Robot-arm links are built from a carbon tube with a sheet-metal bracket at each end. This piece joins tube to bracket.

- Bracket face at z = 0, 2 mm thick, with four 2.2 mm holes on a 16.66 mm circle. A 14.6 × 6.6 mm slot lies midway between them.
- Tube: 16 mm outside, 14 mm inside, on the same axis, its end at z = 6.5.
- The builder must be able to turn the tube to line up two joints, then lock it with a screwdriver, and undo it later.
- A lead's plug, 12.4 × 4.8 mm, is drawn through bracket, hub and tube.
- Bending moment: up to 1.6 N m.
- Every gram counts, as the arm lifts it.
- 1,600 a year, four to an arm.

Turning the tube and then locking it calls for a clamp, not glue. The hub is milled from 6061 flat bar, which holds small threads and springs when slit.

The tube sits 8.5 mm deep in a 16.05 mm bore. A 1 mm slit across the bottom of the ring frees half of it from the base, and a second slit along the bore lets an M2 pinch screw draw that half in. Without the cross slit, the solid base would hold the ring open.

The base is 6.5 mm thick. Its blind M2 threads are 4.2 mm deep, with the drill ending at 5.2 mm, short of the slit. Across opposite screws the bending moment pulls about 1,600 / 16.66 = 96 N, which M2 bears. The bracket's slot is repeated through the base so that the plug passes. Flats on the foot and a ring wall of about 2 mm keep the mass down.

The part in build123d (millimetres):

```python
"""Clamp hub."""

import math
from build123d import *

M2 = 2
M2_PITCH = 0.4
M2_CLOSE = 2.2
M3 = 3
M3_PITCH = 0.5
PATTERN_R = 8.33
EDGE_BREAK = 0.3
PITCHES = {M2: M2_PITCH, M3: M3_PITCH}
TAP_ROOM = 2.5  # pitches of drilled hole under a blind thread
CORNER_R = 1.5
PLUG_WAY_L, PLUG_WAY_W, PLUG_WAY_R = 14.6, 6.6, 2.5  # a lead is drawn through a link with its plug on
HUB_D, HUB_H, HUB_BASE, HUB_FOOT_D, HUB_FLATS, SLIT = 20, 15, 6.5, 20.7, 17.5, 1
HUB_BORE, HUB_WAY, HUB_THREAD = 16.05, 12, 4.2
LUG_W, LUG_R, LUG_FILLET, PINCH_X = 8, 3.5, 2.2, 12.6
PINCH_Z = HUB_BASE + SLIT + LUG_R
LOW = (Align.CENTER, Align.CENTER, Align.MIN)
HIGH = (Align.CENTER, Align.CENTER, Align.MAX)


def polar(radius, angle):
    return radius * math.cos(math.radians(angle)), radius * math.sin(math.radians(angle))


DIAMOND = [polar(PATTERN_R, a) for a in range(0, 360, 90)]


def corners(sketch, inner, outer):
    """The vertices of a sketch that lie between two radii."""
    return [v for v in sketch.vertices() if inner < math.hypot(v.X, v.Y) < outer]


def blind_thread(d, depth):
    """A tapped hole below z = 0, with the tap drill's hole under it."""
    with BuildPart(mode=Mode.PRIVATE) as hole:
        Cylinder(d / 2, depth, align=HIGH)
        Cylinder((d - PITCHES[d]) / 2, depth + TAP_ROOM * PITCHES[d], align=HIGH)
    return hole.part


def plug_way(angle):
    """A slot between the four screws of the hole pattern."""
    with BuildSketch(mode=Mode.PRIVATE) as slot:
        RectangleRounded(PLUG_WAY_L, PLUG_WAY_W, PLUG_WAY_R, rotation=angle)
    return slot.sketch


def hub_outline():
    """The ring with the pinch lug, seen along the tube."""
    with BuildSketch(mode=Mode.PRIVATE) as outline:
        Circle(HUB_D / 2)
        Rectangle(PINCH_X + LUG_R, LUG_W, align=(Align.MIN, Align.CENTER))
        fillet(corners(outline, HUB_D / 2 - 0.01, HUB_D / 2 + 0.01), LUG_FILLET)
    return outline.sketch


def hub_foot():
    with BuildSketch(mode=Mode.PRIVATE) as foot:
        Circle(HUB_FOOT_D / 2)
        Rectangle(HUB_FLATS, HUB_FLATS, rotation=45, mode=Mode.INTERSECT)
        fillet([v for v in foot.vertices() if abs(v.Y) > 0.01], CORNER_R)
    return foot.sketch


with BuildPart() as hub:
    with BuildSketch(Plane.XY.offset(HUB_BASE)):
        add(hub_outline())
    extrude(amount=PINCH_Z + LUG_R - HUB_BASE)
    with BuildSketch(Plane.XZ):
        with Locations((PINCH_X, PINCH_Z)):
            Rectangle(2 * LUG_R, HUB_H, align=(Align.MIN, Align.CENTER))
            Circle(LUG_R, mode=Mode.SUBTRACT)
    extrude(amount=HUB_D, both=True, mode=Mode.SUBTRACT)
    with Locations((0, 0, HUB_BASE)):
        Cylinder(HUB_D / 2, HUB_H - HUB_BASE, align=LOW)
    with BuildSketch():
        add(hub_foot())
        add(plug_way(-45), mode=Mode.SUBTRACT)
    extrude(amount=HUB_BASE)
    with Locations((0, 0, HUB_H)):
        CounterBoreHole(HUB_WAY / 2, HUB_BORE / 2, HUB_H - HUB_BASE)
    chamfer(hub.edges().group_by(Axis.Z)[-1].sort_by(SortBy.RADIUS)[0], EDGE_BREAK)
    # the cross slit frees half of the ring, and the long slit lets the pinch screw close it
    with Locations((0, 0, HUB_BASE)):
        Box(HUB_D, 2 * HUB_D, SLIT, align=(Align.MIN, Align.CENTER, Align.MIN), mode=Mode.SUBTRACT)
        Box(HUB_D, SLIT, HUB_H, align=(Align.MIN, Align.CENTER, Align.MIN), mode=Mode.SUBTRACT)
    with BuildSketch(Plane.XZ):
        with Locations((PINCH_X, PINCH_Z)):
            Circle(M2 / 2)
    extrude(amount=-LUG_W, mode=Mode.SUBTRACT)
    with BuildSketch(Plane.XZ):
        with Locations((PINCH_X, PINCH_Z)):
            Circle(M2_CLOSE / 2)
    extrude(amount=LUG_W, mode=Mode.SUBTRACT)
    with Locations(Rot(180, 0, 0)), Locations(*DIAMOND):
        add(blind_thread(M2, HUB_THREAD), mode=Mode.SUBTRACT)

result = hub.part
```
